Rain and wash water run over the floor pan of an outdoor power wheelchair, where one cover protects two circuit boards. The cover's rim is a 2 mm wall, 195 × 244 mm outside with square corners, and its screws pull it down until the rim stands 2 mm above the flat pan. Seal that gap all round. Side plates 246 mm apart stand just outside the rim's long dimension. The boards' undersides lie 3 mm above the pan, and their edges come within 1 mm of the wall's inner face. The cover is opened for repairs, and the seal should stay in place when it is. We need 300 a year.

A 2 mm gap under a thin wall calls for something soft that needs little force. Closed-cell EPDM foam 3 mm thick is squeezed by a third, which seals without bowing the cover. It also just fits under the boards, which sit 3 mm up.

The ring is 4.8 mm wide: 0.8 mm shows outside the wall and 2 mm inside, so the rim still lands on foam if the cover sits a little off. Outside it measures 196.6 × 245.6 mm, which just drops between the side plates.

It is laser cut in one piece from self-adhesive sheet. There is no joint to leak, no tool to buy for 300 a year, and the adhesive keeps it on the pan when the cover comes off.

CAD program (FreeCAD, mm):

```python
"""Controller gasket, before the cover squeezes it. z = 0 is the boards' undersides; the pan lies at z = -3."""

import FreeCAD as App
import Part
from FreeCAD import Vector

INNER = 123
BOARD_SIZE = (190, 118)
BOARD_LIFT = 3
CASE_T = 2
GASKET_T = 3


def centred(length, width):
    return Part.makePlane(length, width, Vector(-length / 2, -width / 2, 0))


def pad(face, z0, z1):
    """Extrudes a face from z0 to z1."""
    return face.translated(Vector(0, 0, z0)).extrude(Vector(0, 0, z1 - z0))


def case_plan(inset=0):
    return centred(BOARD_SIZE[0] + 2 * (0.5 + CASE_T - inset), 2 * (INNER - 1 - inset))


outer = pad(case_plan(-0.8), -BOARD_LIFT, GASKET_T - BOARD_LIFT)  # the cover squeezes it by a third
opening = pad(case_plan(CASE_T + 2), -BOARD_LIFT, GASKET_T - BOARD_LIFT)

result = outer.cut(opening)
Part.show(result)
```
